A drone's arm ends in a round tube, which is gripped between a lower saddle and this upper half. Two such clamps hold each arm. Datum: the tube's axis.
- Tube: 28 mm outside, aluminium.
- Above: the flat underside of a 2 mm frame plate, 22 mm over the axis. An M3 screw comes through it directly above the tube. It holds this piece to the plate and, in half the clamps, runs on into the tube as a lock.
- Below: the saddle's top face, 0.3 mm under the axis, with M4 threads 18.5 mm either side. Their screws come from above the plate.
- Load: the outer clamp is 130 mm from the aircraft's centre, the inner one 92 mm. Rotors lift up to 98 N at 552 mm.
- The clamp must grip before its halves touch.
- Clamps stand 38 mm apart along the tube.
- 400 a year.

The arm levers about its clamps, so the outer cap takes 98 × (552 − 92) / 38 = 1.19 kN upward. The plate backs it, and the two M4 screws share the pull at about 0.6 kN each.

I make the cap a plain block of 6061, 46 mm wide, 12 mm thick and 21.7 mm high, with half the tube's bore in its free face. That face ends 0.3 mm above the axis. With the saddle's 0.3 mm this leaves a 0.6 mm gap, so the screws squeeze the tube and not the halves. The load over the tube's width is only 1,190 / (28 × 12) = 3.5 MPa.

The 46 mm width leaves 2.25 mm of metal on both sides of each 4.5 mm screw hole. Over the tube's crown, 8 mm remain, enough for a full M3 thread. The outline is the same through the whole thickness, so it is milled as one profile, and the holes are drilled in a jig.

CAD program (build123d, mm):

```python
"""Arm cap. Drawn upside down. A small screw keeps it on the upper plate; the long ones pull it on to the root tube across the gap."""

from build123d import *

CLEAR = {3: 3.4, 4: 4.5}  # clearance holes for M3 and M4
SEAM_Z = 479
FLOOR_Z = 446
POST_H = 55
TUBE_D = 28
CLAMP_W = 46
CLAMP_T = 12
CLAMP_GAP = 0.6
CLAMP_SCREWS = 37
CAP_H = FLOOR_Z + POST_H - SEAM_Z - CLAMP_GAP / 2


def clamp_profile(height, arch=None):
    """Half a tube clamp, standing on its plate; the tube's axis lies half the gap above it."""
    with BuildSketch() as profile:
        Rectangle(CLAMP_W, height, align=(Align.CENTER, Align.MIN))
        with Locations((0, height + CLAMP_GAP / 2)):
            Circle(TUBE_D / 2, mode=Mode.SUBTRACT)
        if arch:
            RectangleRounded(arch[0], 2 * arch[1], arch[2], mode=Mode.SUBTRACT)
    return profile.sketch


with BuildPart() as cap:
    with BuildSketch(Plane.YZ):
        add(clamp_profile(CAP_H))
    extrude(amount=CLAMP_T / 2, both=True)
    with GridLocations(0, CLAMP_SCREWS, 1, 2):
        Hole(CLEAR[4] / 2)
    Hole(3 / 2)

result = cap.part
```
